This conductor takes 200 A from a cable lug at the right of a meter socket to the meter's upper left contact, past the other live leg. Measure from the meter's axis and the steel back's inner face.

- Contact: 36.5 mm left, 35.7 mm up, seated 65.8 mm off the back. It has an M6 bolt and two 3 mm pegs, 0.8 mm long, 7 mm above and below.
- Lug: 195 mm right, 38.2 mm up, seated 43.5 mm off the back, with an M6 bolt. Its lip hangs 11 mm beyond the bolt.
- Bypass horn: two M5 screws 21 mm left, 32 and 44.5 mm up.
- The other leg's bare copper starts 26 mm right, at the contact's level. Its support, 131 mm right, has an arch 31 mm wide and 17 mm high on the back.
- An insulating sleeve adds 1 mm all round at the crossing.
- Keep 8 mm of air to the back and at most 2.5 A/mm² along the run.
- 60,000 a year.

The other leg blocks the direct way across, so this bar dives behind it. It is copper, 25 x 4 mm, which gives 200 / 100 = 2 A/mm². Over about 0.31 m between the bolts it loses some 2.2 W (200² x 0.0178 x 0.31 / 100).

From the contact the bar turns towards the back just right of the meter's axis, 23 mm from the other leg's copper. It crosses with its rear face 8 mm off the back and, in its sleeve, passes through the arch. Then it comes forward to the lug.

Across the two horn screw holes only 14 x 4 = 56 mm² remains, or 3.6 A/mm². That lasts a few millimetres, under the horn's foot.

Two blind holes of 3.1 mm take the contact's pegs and keep it upright. The bar ends 10.7 mm past the lug's bolt, so the lip catches it and the lug can't spin.

The bar is pierced, bent and cropped in dies; the two blind holes are drilled. Its inside bend radius is 4 mm, one thickness, and the holes stay clear of the bends.

CAD program (build123d, mm):

```python
"""Long bus.

x = 0 is the meter's axis; y = 0 is the bar's middle, 38.2 above that axis;
z = 0 is the steel back's outer face, 1.5 behind its inner face.
"""

from build123d import *

PLAY = 0.3  # between pieces that slide or drop into each other
M5_CLEAR = 5.5
M6_CLEAR = 6.6
JAW_X, JAW_Y = 36.5, 35.7  # ANSI C12.7, Form 2S: upright blades 19 x 2.4 that reach 35 behind the meter's flange
BRIDGE_Z = 32
PAD_H = 31
BAIL_D = 3
GROOVE_H = 2.7
BLOCK_Z = BRIDGE_Z + BAIL_D - GROOVE_H
PAD_Z = BLOCK_Z + PAD_H
JAW_L = 20
PEG_Y = 7
PEG_HOLE = (3.1, 1.5)
LUG_W = 30
LIP_W = 4
BAR_W, BAR_T, BAR_R = 25, 4, 4
BUS_Y = JAW_Y + (BAR_W - JAW_L) / 2
BUS_TAIL, BAR_END = 10.5, LUG_W / 2 - LIP_W - PLAY
NEAR_X, FAR_X, SUPPORT_Z, CROSSING_Z, RISER = 131, 195, 41, 11.5, 23  # line lugs in the wireway
AT_JAW, AT_LUG, ON_BUS = PAD_Z + BAR_T / 2, SUPPORT_Z + BAR_T / 2, PAD_Z + BAR_T
DIVE_X = 1
LONG_BUS = [(-JAW_X - BUS_TAIL, AT_JAW), (DIVE_X, AT_JAW), (DIVE_X, CROSSING_Z),
            (FAR_X - RISER, CROSSING_Z), (FAR_X - RISER, AT_LUG), (FAR_X + BAR_END, AT_LUG)]
HORN_X = 15.5
HORN_SCREW_Y = (-6.25, 6.25)
LONG_HOLES, SHORT_HOLES = ([(jaw, JAW_Y - BUS_Y, M6_CLEAR), (lug, 0, M6_CLEAR)] + [(jaw + HORN_X, y, M5_CLEAR) for y in HORN_SCREW_Y]
                           for jaw, lug in ((-JAW_X, FAR_X), (JAW_X, NEAR_X)))
DRILL_POINT = 0.3  # of the diameter
DOWN = (Align.CENTER, Align.CENTER, Align.MAX)


def bent(path, t, r):
    """Section of a strip t thick along a centre line, with bends of inside radius r."""
    with BuildSketch() as section:
        with BuildLine():
            FilletPolyline(path, radius=r + t / 2) if len(path) > 2 else Line(path)
        trace(line_width=t)
    return section.sketch


def blind_hole(d, depth):
    Hole(d / 2, depth)
    with Locations((0, 0, -depth)):
        Cone(0, d / 2, DRILL_POINT * d, align=DOWN, mode=Mode.SUBTRACT)


def peg_holes(x):
    return [(x, JAW_Y - BUS_Y + y, ON_BUS) for y in (-PEG_Y, PEG_Y)]


path = LONG_BUS
holes = LONG_HOLES
jaws = [-JAW_X]

with BuildPart() as part:
    with BuildSketch(Plane.XZ):
        add(bent(path, BAR_T, BAR_R))
    extrude(amount=BAR_W / 2, both=True)
    for x, y, d in holes:
        with Locations((x, y)):
            Hole(d / 2)
    for x in jaws:
        with Locations(peg_holes(x)):
            blind_hole(*PEG_HOLE)

result = part.part
```
